This table of a benchtop pipettor carries two plate holders and covers the mains supply and a sliding tower's drive.

Datum: x runs back from a line 6 mm in front of the tower's cover, y from mid-width, z up from the base plate.

- Base plate: 10 mm thick, y ±204.5 from x -149.5 to -2; it runs on behind to x 150 at y ±197.
- Holders: they stand at z 50 over M3-threaded pins at x -104 and -30, y ±78.
- Tower: an 88 mm wide neck, top at z 28, enters from behind and travels 85 mm each way. Leave 25 mm for a finger at both ends. Its parts inside reach x -74.5 and z 42.5. Its end stops and belt anchors stand on the base plate at both ends of the travel, from x -80 to -24.5, out to y -153.5 and 155.5, and up to z 43.
- Supply: x -147.5 to -92.5, y ±97, 26 mm high. Keep mains away from the tower.
- Snap-in inlet: rear, y -178, cut-out 27.5 x 39 mm in a 1.5 mm panel.
- USB socket: right end, x -66, z 32.5 to 43.3.

Tip loading presses 850 N on either place. Expect spills and 70% ethanol. 300 a year.

The deck must carry 850 N above a moving tower and keep liquid and mains apart. It is sand cast in A356, milled and powder coated. From solid, 155 x 420 x 63 mm would be 11 kg of stock.

Walls are 4 mm and the top 5 mm. Inside and outside share a 1° draft, so the walls stay even.

The tower needs a slot of 2 x (85 + 44 + 25) = 308 mm in the rear wall, 3 mm higher than its neck. That removes support behind the holders, so a partition at x -86 stands on the base plate and props the top. It turns back to the rear wall at y -158 and so stands between the mains parts and the tower.

Posts take screws and dowels from below, which keeps their holes out of the top. Two round dowel holes, 370 mm apart, would clear their 4 m6 pins by only about 0.01 mm, which deck and base plate can't be relied on to match, so the hole at y 185 is a slot along y, 4.02 x 4.5 mm. The two pin holes over the supply are blind, so no spill gets through there. A 3 mm lip holds liquid back from the tower. Along the back alone it would leave the right end bare: a spill there would run down over the USB opening, which leads into the bay with the mains leads. So the lip runs on round the right rear corner and along the right end to x -100, 27 mm past the opening. The wall is milled to 1.5 mm for the inlet's barbs. Stiffness under 850 N is to be tested.

CAD program (CadQuery, mm):

```python
"""Deck."""

from math import radians, tan
import cadquery as cq

PLATE_T = 10
PLATE_WING = 204.5
DECK_DEEP, DECK_HALF, DECK_TOP, DECK_R, DECK_WALL, CEILING, DRAFT = 155, 210, 50, 9, 4, 45, 1
HEAD_X, PLACE_Y, REACH, PIN_X = -67, 78, 85, 37  # the two working places, and the end stops beyond them
PINS = [(HEAD_X + x, y) for x in (-PIN_X, PIN_X) for y in (PLACE_Y, -PLACE_Y)]
POSTS, DECK_DOWELS = [(x, s * y) for x, y in ((-137, 150), (-35, 195)) for s in (-1, 1)], [(-135, -185), (-135, 185)]
DOWEL_FREE = 4.02
DOWEL_SLOT = 4.5  # one hole is this long in y, so that deck and base plate needn't match to 0.01
DOWEL_PILOT = 3.8
PARTITION_X, PARTITION_Y, PARTITION_END, PARTITION_T = -86, -158, 150, 5.5  # it stands between the mains and the tower and props the deck; its left end is open
NECK_HALF = 44
SLOT_HALF, SLOT_TOP = REACH + NECK_HALF + 25, 31  # a finger's gap stays at each end
DECK_NOTCH = [(PLATE_WING + 0.5, -30), (PLATE_WING + 0.5, 0.5, 1.5), (SLOT_HALF, 0.5), (SLOT_HALF, SLOT_TOP, 6)]
USB_X, USB_Y, USB_Z = -66, -193, 32.5
USB_SCREWS = [(USB_X - 12, USB_Y), (USB_X + 12, USB_Y)]
LIP_END = -100  # past the USB opening, so that no spill runs down over it
INLET_X = -2
INLET_Y = -178
INLET_Z = 13.5
INLET_WALL = 1.5
INLET_HOLE, INLET_SEAT = (27.5, -10, 29, 2.5), (INLET_Y - 17, INLET_Y + 17, -3, INLET_Z + 32)  # cut-out: width, bottom, top, radius
DECK_EARTH = (-112, -125)
UP = 1
DOWN = -1
THREAD = {3: 0.5, 4: 0.7, 5: 0.8}


def cones(points, z, d):
    """Drafted bosses from the ceiling down to z: d is their size there."""
    length = CEILING + 1 - z
    cone = cq.Solid.makeCone(d / 2, d / 2 + length * tan(radians(DRAFT + 0.2)), length)
    return (
        cq.Workplane("XY", origin=(0, 0, z))
        .pushPoints(points)
        .eachpoint(lambda loc: cone.moved(loc), useLocalCoordinates=True)
    )


def holes(points, z, way, d, depth):
    """Round holes into a face at z that looks along way."""
    return cq.Workplane("XY", origin=(0, 0, z)).pushPoints(points).circle(d / 2).extrude(-way * depth)


def taps(points, z, way, m, depth):
    """Blind threads, with the tap drill three pitches deeper."""
    drill = holes(points, z, way, m - THREAD[m], depth + 3 * THREAD[m])
    return holes(points, z, way, m, depth).union(drill)


def dowel_holes(points, z, way, d, depth):
    return holes(points, z, way, d, depth).union(holes(points, z, way, DOWEL_PILOT, depth + 1.5))


def outline(points):
    """A polygon; a third number rounds that corner."""
    corners = [p[:2] for p in points]
    s = cq.Sketch().polygon(corners + corners[:1])
    for x, y, r in (p for p in points if len(p) == 3):
        s = s.vertices(cq.selectors.NearestToPointSelector((x, y, 0))).fillet(r).reset()
    return s


def pad(x0, x1, y0, y1, r):
    return outline([(x0, y0, r), (x1, y0, r), (x1, y1, r), (x0, y1, r)])


def partition_outline(inset):
    """The partition's section, drawn in by inset."""
    half = PARTITION_T / 2 - inset
    x0, x1, y0, y1 = (v + s * half for v in (PARTITION_X, PARTITION_Y) for s in (-1, 1))
    end = PARTITION_END - inset
    return outline([
        (3, y1),
        (x1, y1, 3 + inset),
        (x1, end, 2.5 - inset),
        (x0, end, 2.5 - inset),
        (x0, y0, 8.5 - inset),
        (3, y0),
    ])


def lip_outline(inset):
    """The lip's section, drawn in by inset: along the back, round the right corner and along the right end."""
    x0, x1, end = inset - 8, -2.5 - inset, LIP_END + inset
    y0, y1, left = 2.5 - DECK_HALF + inset, 8 - DECK_HALF - inset, DECK_HALF - 13 - inset
    return outline([
        (x0, left, 2.5 - inset),
        (x0, y1, 1 + inset),
        (end, y1, 2.5 - inset),
        (end, y0, 2.5 - inset),
        (x1, y0, 6 - inset),
        (x1, left, 2.5 - inset),
    ])


def deck_casting():
    """The shell before its openings and holes are milled, without the casting's stock on top, posts and partition."""
    partition = (
        cq.Workplane("XY", origin=(0, 0, CEILING))
        .placeSketch(
            partition_outline(0),
            partition_outline(CEILING * tan(radians(DRAFT))).moved(cq.Location(cq.Vector(0, 0, -CEILING))),
        )
        .loft()
    )
    room = (
        cq.Workplane("XY", origin=(0, 0, -PLATE_T))
        .placeSketch(pad(DECK_WALL - DECK_DEEP, -DECK_WALL, DECK_WALL - DECK_HALF, DECK_HALF - DECK_WALL, DECK_R - DECK_WALL + 1))
        .extrude(CEILING + PLATE_T, taper=DRAFT)
        .cut(partition)
    )
    # the corners where the partition meets the wall, then the ceiling's rim
    room = room.edges(
        cq.selectors.BoxSelector(
            (-DECK_WALL - 2, PARTITION_Y - 4, CEILING / 2 - 2),
            (-DECK_WALL + 1, PARTITION_Y + 4, CEILING / 2 + 2),
        )
    ).fillet(2)
    room = room.edges(">Z").fillet(2)

    lip = (
        cq.Workplane("XY", origin=(0, 0, DECK_TOP - 1))
        .placeSketch(
            lip_outline(0),
            lip_outline(4 * tan(radians(8))).moved(cq.Location(cq.Vector(0, 0, 4))),
        )
        .loft()
        .edges(">Z")
        .fillet(1.2)
    )
    body = (
        cq.Workplane("XY", origin=(0, 0, -PLATE_T))
        .placeSketch(pad(-DECK_DEEP, 0, -DECK_HALF, DECK_HALF, DECK_R))
        .extrude(DECK_TOP + PLATE_T, taper=DRAFT)
        .edges(">Z")
        .fillet(2.5)
        .union(lip)
        .cut(room)
        .union(cones(POSTS + DECK_DOWELS, 0, 10))
        .union(cones(PINS[:2], CEILING - 6, 8))  # the holes over the supply stay blind
        .union(cones(USB_SCREWS, USB_Z, 8))
        .union(cones([DECK_EARTH], USB_Z, 9))
    )
    # the roots of the bosses are the full circles on the ceiling
    return body.edges().filter(lambda e: abs(e.Center().z - CEILING) < 0.01 and e.IsClosed()).fillet(2)


notch = (
    cq.Workplane("YZ")
    .placeSketch(outline(DECK_NOTCH + [(-p[0], *p[1:]) for p in DECK_NOTCH[::-1]]))
    .extrude(-9)
)
inlet_seat = cq.Workplane("YZ", origin=(INLET_X, 0, 0)).placeSketch(pad(*INLET_SEAT, 2.5)).extrude(3)
deck = deck_casting().cut(notch).cut(inlet_seat)

w, low, high, r = INLET_HOLE
for more, x, depth, corner in ((0, 0, 8, r), (1.3, INLET_X - INLET_WALL, 3, 3)):  # the cut-out, and lands for the barbs
    deck = deck.cut(
        cq.Workplane("YZ", origin=(x, 0, 0))
        .placeSketch(pad(INLET_Y - w / 2 - more, INLET_Y + w / 2 + more, INLET_Z + low, INLET_Z + high, corner))
        .extrude(-depth)
    )

usb = (
    cq.Workplane("XZ", origin=(0, -DECK_HALF, 0))
    .placeSketch(pad(USB_X - 7, USB_X + 7, USB_Z - 1.5, USB_Z + 11.5, 1.6))
    .extrude(-8)
)
deck = (
    deck.cut(usb)
    .cut(taps(PINS[:2], DECK_TOP, UP, 3, 6))
    .cut(holes(PINS[2:], DECK_TOP, UP, 3, DECK_TOP - CEILING))
    .cut(dowel_holes(DECK_DOWELS[:1], 0, DOWN, DOWEL_FREE, 7))
    .cut(cq.Workplane("XY").pushPoints(DECK_DOWELS[1:]).slot2D(DOWEL_SLOT, DOWEL_FREE, 90).extrude(7))
    .cut(taps(POSTS, 0, DOWN, 4, 12))
    .cut(taps([DECK_EARTH], USB_Z, DOWN, 4, 9))
    .cut(taps(USB_SCREWS, USB_Z, DOWN, 3, 6))
)

result = deck
```
